- Clamps one bead of a foam-filled tyre on a small robot's wheel, and holds the motor's end cover on.
- Datum: the cover's outer face, on which the ring seats.
- Cover: face from 90 to 110 mm in diameter, with a centring step of 89.8 mm, 1 mm high.
- Screws: six M4 countersunk, on a 102 mm circle, through cover and into the rim.
- Tyre bead: from 109 to 121 mm in diameter, standing 0.5 mm proud of the face. Beyond 121 mm the sidewall begins.
- Limit: no more than 6 mm beyond the face, since these rings set the robot's width.
- Loads: 180 N sideways when the robot turns on the spot, 13 N m of torque.
- Wet floors, scraped edges.
- 800 a year.

A flat ring does both jobs if it reaches past the cover. With an outside of 120 mm it overlaps the bead by about 5 mm and stops just short of the sidewall. Metal meets metal on the cover's face, so the ring always presses the bead in by the same 0.5 mm, however hard the screws are pulled.

The bore is 90 mm and sits on the centring step with 0.2 mm of play.

Thickness is 5 mm. An M4 countersunk head is about 2.5 mm deep, so half the plate stays under it and nothing stands out beyond the ring. That keeps 1 mm inside the width limit.

I turn and part the rings from 6061 tube, since cutting them from plate would throw away the middle 800 times a year. The outer edge is rounded by 2 mm against scrapes and the inner one is chamfered. Anodising protects them on wet floors.

CAD program (CadQuery, mm):

```python
"""Bead ring."""

import cadquery as cq

RING_D, RING_BORE, RING_T = 120, 90, 5
HUB_SCREWS, HUB_PCD = 6, 102
CLEAR = {3: 3.4, 4: 4.5, 5: 5.5, 6: 6.6}  # clearance holes

ring = (
    cq.Workplane("XY")
    .circle(RING_D / 2)
    .circle(RING_BORE / 2)
    .extrude(RING_T)
    .faces(">Z")
    .edges(cq.selectors.RadiusNthSelector(-1))
    .fillet(2)
    .faces(">Z")
    .edges(cq.selectors.RadiusNthSelector(0))
    .chamfer(1)
)

ring = (
    ring.faces(">Z")
    .workplane(origin=(0, 0, RING_T))
    .polarArray(HUB_PCD / 2, 0, 360, HUB_SCREWS)
    .cskHole(CLEAR[4], 2 * 4.5, 90)  # ISO 10642 M4
)

result = ring
```
